A light wooden frame on top of a printer carries a powder jar. At each side an upright stands on the middle of a horizontal foot strip, and your part joins the two. Both are 8 x 8 mm beech, cut square, and the frame is never taken apart.

Datum is the strip's top face, on the upright's axis; the strip runs along y. The printer's side wall stands directly against the strip's outer side, and its top edge is 2 mm below the datum. The part may pass over that wall but not touch it.

Each upright brings down up to 7.3 N, acting 15 mm ahead of its axis, so about 110 N mm tips it forward. Dry indoor use, 200 a year.

Cutting a joint into 8 mm strip would leave little wood, so the part wraps round both pieces and is glued. Its sockets are 8.4 mm wide, which leaves 0.2 mm a side for glue and for the strip's tolerance. The walls are 1.6 mm.

The tipping moment acts along the strip, and the part is long in that direction: a gusset reaches 29 mm each way and rises to 26 mm. Over a 26 mm socket, 110 N mm is a couple of only about 4 N.

Below, a skirt straddles the strip and stops it from twisting. It is 1.8 mm deep, because the case wall comes up to 2 mm below the strip's top; that leaves 0.2 mm.

Two sockets at right angles with thin walls suit sintered PA12. At 200 a year a mould isn't worth its price.

CAD program (FreeCAD, mm):

```python
"""Foot joint. A gusset astride the foot strip; z = 0 is the strip's top."""

import FreeCAD as App
import Part
from FreeCAD import Vector

WOOD = 8
JOINT_WALL = 1.6
JOINT_PLAY = 0.2
GUSSET = (29, 26)


def both(half):
    return (-half, half)


def block(x, y, z):
    """A box between the limits x, y and z."""
    return Part.makeBox(x[1] - x[0], y[1] - y[0], z[1] - z[0], Vector(x[0], y[0], z[0]))


socket, half = WOOD / 2 + JOINT_PLAY, WOOD / 2 + JOINT_PLAY + JOINT_WALL
reach, high = GUSSET

points = [(-reach, -1.8), (reach, -1.8), (reach, 1.5), (half, high), (-half, high), (-reach, 1.5)]
profile = Part.makePolygon([Vector(-half, y, z) for y, z in points + points[:1]])
joint = Part.Face(profile).extrude(Vector(2 * half, 0, 0))
joint = joint.cut(block(both(socket), both(reach), (-2, 0)))
joint = joint.cut(block(both(socket), both(socket), (0, high)))

result = joint.removeSplitter()
Part.show(result)
```
